This is the base and back of a microplate stacker that bolts to a plate reader. x runs from the middle, y towards the reader from the plates' centre, z from the bench, in mm.
- Reader face at y 71.5, nothing standing out behind it; two M5 screws at x ±135, z 35, with 3 mm of height adjustment up and down.
- Floor plate, underside z 179: M5 at (±135, 58).
- Bulkhead, foot z 11: M4 at (±30, -62) and (±120, -62).
- Two lifts pass at x ±84.5, 20 wide, back to y 60.5.
- Two M4 studs point forward at x ±84.5, z 145.5.
- Cover: rim below z 9, inner sides x ±173, M4 screws at y -40 and 35, z 24.5.
- Nine-pin socket at y 50, z 48, facing +x, with 70 free for the reader's plug.
- Four M5 levelling feet carry 130 N together.
- Spills drain below both lifts.
- 150 a year.

One bent sheet can join floor, bulkhead, cover and reader, so I use 2 mm 5052-H32, laser cut and folded with 2 mm inside radii. The base turns up into the rear wall, and the wall turns forward into a ledge under the floor plate.

The ledge would block the lifts, which reach back to y 60.5. It is therefore cut away between x ±120, leaving a 46 mm seat at each side.

Four ears, 20 mm wide, rise at the sides to meet the cover's screws. The socket's bracket folds inward from the edge of an opening in the rear wall. The plug enters through that opening, which runs on to x 80, and nothing stands behind the face.

Two millimetres hold too few threads, so cover, floor and feet get clinch nuts. The reader's screws pass through upright slots, 12 x 5.5 mm. Two slots, 90 x 10 mm, drain the base.

The part in CadQuery (millimetres):

```python
"""Chassis."""

import cadquery as cq

STATION = 84.5
FLOOR_Z = 187
FLOOR_T = 8
FLOOR_BACK = 71.5
COVER_X = 177
COVER_T = 4
COVER_Z = 5
BASE_Z, BASE_T, BASE_X, BASE_FRONT, LEDGE_X, LEDGE_Y = COVER_Z + COVER_T, 2, 166, -80, 120, 50
EAR_X, EAR_W, EAR_H, BASE_RELIEF = COVER_X - COVER_T, 20, 24, 2 * BASE_T + 1.5
BULK_Y = -58
BULK_T = 8
UNDER_FLOOR, BASE_TOP = FLOOR_Z - FLOOR_T, BASE_Z + BASE_T
BEND_IN, BEND_OUT = BASE_T, 2 * BASE_T


def pair(x, *rest):
    return [(-x, *rest), (x, *rest)]


FLOOR_SCREWS = [*pair(135, 58), *pair(135, BULK_Y - BULK_T / 2)]
BULK_SCREWS = [*pair(120, BULK_Y - BULK_T / 2), *pair(30, BULK_Y - BULK_T / 2)]
COVER_SCREWS = [(-40, 24.5), (35, 24.5)]
FEET = [*pair(150, -70), *pair(150, 54)]
READER_SLOTS, DRAINS = pair(135, 35), pair(STATION, 28)
SOCKET_X, SOCKET_Y, SOCKET_Z, BRACKET_W, BRACKET_Y, INLET_X = 5, 50, 48, 40, 37, 80  # the reader's plug lies inside the rear wall
SOCKET_SCREWS = [(SOCKET_Y, SOCKET_Z + z) for z, in pair(12.5)]
REST_Z = 178.5
SEAT_DROP = 5.5
BAR_H = 7
SEAT_Z = REST_Z - SEAT_DROP
JAW_Z = SEAT_Z - BAR_H / 2
CAMS = pair(STATION, JAW_Z - 24)
CLEAR = {2.5: 2.7, 3: 3.4, 4: 4.5, 5: 5.5}
CLINCH, STUD_D = {4: 5.4, 5: 6.4}, 4


def holes(plane, origin, points, d, depth=5):
    """Cutters reaching `depth` to both sides of the plane."""
    return cq.Workplane(plane, origin=origin).pushPoints(points).circle(d / 2).extrude(depth, both=True)


def ears(y):
    """A strip across the base with both ends bent up."""
    top, inner = BASE_Z + EAR_H, EAR_X - BASE_T
    return (
        cq.Workplane("XZ", origin=(0, y, 0))
        .moveTo(-EAR_X, top)
        .lineTo(-EAR_X, BASE_Z + BEND_OUT)
        .tangentArcPoint((BEND_OUT, -BEND_OUT))
        .lineTo(EAR_X - BEND_OUT, BASE_Z)
        .tangentArcPoint((BEND_OUT, BEND_OUT))
        .lineTo(EAR_X, top)
        .lineTo(inner, top)
        .lineTo(inner, BASE_TOP + BEND_IN)
        .tangentArcPoint((-BEND_IN, -BEND_IN))
        .lineTo(-inner + BEND_IN, BASE_TOP)
        .tangentArcPoint((-BEND_IN, BEND_IN))
        .lineTo(-inner, top)
        .close()
        .extrude(EAR_W / 2, both=True)
    )


def socket_cutout():
    # D-sub 9, rear mounted
    return (
        cq.Workplane("YZ", origin=(SOCKET_X, SOCKET_Y, SOCKET_Z))
        .rect(11.5, 19.4)
        .extrude(-BASE_T)
        .edges("|X")
        .fillet(2)
    )


def wall_openings():
    # the reader's plug comes in here
    inlet = (
        cq.Workplane("XZ", origin=(SOCKET_X - BASE_RELIEF, FLOOR_BACK, SOCKET_Z))
        .rect(INLET_X - SOCKET_X + BASE_RELIEF, BRACKET_W + 8, centered=(False, True))
        .extrude(BASE_T)
        .edges("|Y and >X")
        .fillet(8)
    )
    slots = (
        cq.Workplane("XZ", origin=(0, FLOOR_BACK, 0))
        .pushPoints(READER_SLOTS)
        .slot2D(12, CLEAR[5], 90)
        .extrude(BASE_T)
    )
    return inlet.union(slots)


def drains():
    return cq.Workplane("XY").pushPoints(DRAINS).slot2D(90, 10).extrude(BASE_TOP)


# base, rear wall and ledge
chassis = (
    cq.Workplane("YZ")
    .moveTo(BASE_FRONT, BASE_Z)
    .lineTo(FLOOR_BACK - BEND_OUT, BASE_Z)
    .tangentArcPoint((BEND_OUT, BEND_OUT))
    .lineTo(FLOOR_BACK, UNDER_FLOOR - BEND_OUT)
    .tangentArcPoint((-BEND_OUT, BEND_OUT))
    .lineTo(LEDGE_Y, UNDER_FLOOR)
    .lineTo(LEDGE_Y, UNDER_FLOOR - BASE_T)
    .lineTo(FLOOR_BACK - BASE_T - BEND_IN, UNDER_FLOOR - BASE_T)
    .tangentArcPoint((BEND_IN, -BEND_IN))
    .lineTo(FLOOR_BACK - BASE_T, BASE_TOP + BEND_IN)
    .tangentArcPoint((-BEND_IN, -BEND_IN))
    .lineTo(BASE_FRONT, BASE_TOP)
    .close()
    .extrude(BASE_X, both=True)
)
chassis = chassis.cut(
    cq.Workplane("XY", origin=(0, FLOOR_BACK, UNDER_FLOOR)).box(2 * LEDGE_X, 60, 2 * BASE_RELIEF)
)
chassis = chassis.cut(wall_openings())
for y, z in COVER_SCREWS:
    chassis = chassis.union(ears(y))
chassis = chassis.cut(drains())

# socket bracket
bracket = (
    cq.Workplane("XY", origin=(0, 0, SOCKET_Z))
    .moveTo(SOCKET_X, BRACKET_Y)
    .lineTo(SOCKET_X, FLOOR_BACK - BEND_OUT)
    .tangentArcPoint((-BEND_OUT, BEND_OUT))
    .lineTo(SOCKET_X - BASE_RELIEF, FLOOR_BACK)
    .lineTo(SOCKET_X - BASE_RELIEF, FLOOR_BACK - BASE_T)
    .lineTo(SOCKET_X - BASE_T - BEND_IN, FLOOR_BACK - BASE_T)
    .tangentArcPoint((BEND_IN, -BEND_IN))
    .lineTo(SOCKET_X - BASE_T, BRACKET_Y)
    .close()
    .extrude(BRACKET_W / 2, both=True)
)
chassis = chassis.union(bracket).cut(socket_cutout())

chassis = (
    chassis.cut(holes("YZ", (SOCKET_X, 0, 0), SOCKET_SCREWS, 3.2))
    .cut(holes("YZ", (0, 0, 0), COVER_SCREWS, CLINCH[4], COVER_X))
    .cut(holes("XY", (0, 0, BASE_Z), BULK_SCREWS, CLEAR[4]))
    .cut(holes("XY", (0, 0, BASE_Z), FEET, CLINCH[5]))
    .cut(holes("XY", (0, 0, UNDER_FLOOR), FLOOR_SCREWS[:2], CLINCH[5]))
    .cut(holes("XZ", (0, FLOOR_BACK, 0), CAMS, STUD_D))
)

result = chassis
```
